Two small tabs on the top edge of a framed window keep it from tipping out of its collar. The window, 13.5 kg, stands on its lower edge and leans back with about 1 N, so the tabs carry no weight.

Measured from the axis of the fixing screw:
- the frame's top edge, to which the tab is welded, lies 7 mm below;
- the collar's underside lies 6 mm above;
- behind the tab is the flat end of a 12 x 12 mm block, tapped M4, on which it rests;
- the block's underside lies 6 mm below, and the frame's top edge reaches 4 mm in under it;
- the screw is an M4 with a 9.4 mm flange under its head.

The welded frame may sit up to 1.5 mm high or low, and the two screws, 1452 mm apart, may be 1 mm off in pitch. The screws come out every two weeks. Make 400 a year.

There is too little height for a closed hole with play. Only 6 mm lies above the screw's axis and 1.5 mm of that must stay free, so a ring round a 6.5 mm hole would be 1.25 mm thick at the top. I leave the top open and make the tab a fork.

The slot is 6.5 mm wide, which gives the 4 mm screw 1.25 mm to each side, and its floor lies 4 mm below the axis, which gives 2 mm downward. The screw's 9.4 mm flange still covers about 1.4 mm of each prong.

The tab allows a frame 1.5 mm high, but a block 12 mm high behind it does not: only 1 mm lies between such a block and the frame's edge, so the frame strikes it by 0.5 mm. I therefore ask the block's designer to take 1 mm off its underside. That leaves a gap of 2 mm, of which 0.5 mm stays free over the highest frame, and 3 mm of metal under the M4 thread. The tapped hole stays 6 mm under the collar, so the tab keeps its shape.

The tab is 19.5 mm wide and 11.5 mm high, with prongs 6.5 mm wide and 3 mm of metal under the slot for the weld. The outer top corners have a 4.5 mm radius. It is laser cut from 3 mm S235 and coated with the frame.

CAD program (FreeCAD, mm):

```python
"""Upper tab. Forked round its screw, to take up the frame's scatter in height, and up to 2.5 in the pitch of the two screws (2 with the frame 1.5 high)."""

import FreeCAD as App
import Part
from FreeCAD import Vector

PLATE = 3
FRAME_GAP = 16
TONGUE_W = 30
TAB_PLAY = 1.5
FORK_W = 6.5
BLOCK = 12  # before 1 comes off its underside; half of it sets the screw's axis under the collar
TAB_H = FRAME_GAP - PLATE

r = BLOCK / 2 - TAB_PLAY

bottom = -TAB_PLAY / 2
top = r + TAB_PLAY
left = Vector(-FORK_W / 2, bottom, 0)
right = Vector(FORK_W / 2, bottom, 0)
arc = Part.Arc(left, Vector(0, bottom - FORK_W / 2, 0), right).toShape()
sides = Part.makePolygon([
    right,
    Vector(FORK_W / 2, top, 0),
    Vector(-FORK_W / 2, top, 0),
    left,
])
fork = Part.Face(Part.Wire([arc] + sides.Edges)).extrude(Vector(0, 0, PLATE))

width = TONGUE_W / 2 + r
height = TAB_H - TAB_PLAY
tab = Part.makeBox(width, height, PLATE, Vector(-width / 2, r - height, 0))
corners = [
    e for e in tab.Edges
    if all(abs(v.Y - r) < 1e-6 for v in e.Vertexes)
    and abs(e.Vertexes[0].Z - e.Vertexes[1].Z) > PLATE / 2
]
result = tab.makeFillet(r, corners).cut(fork)

Part.show(result)
```
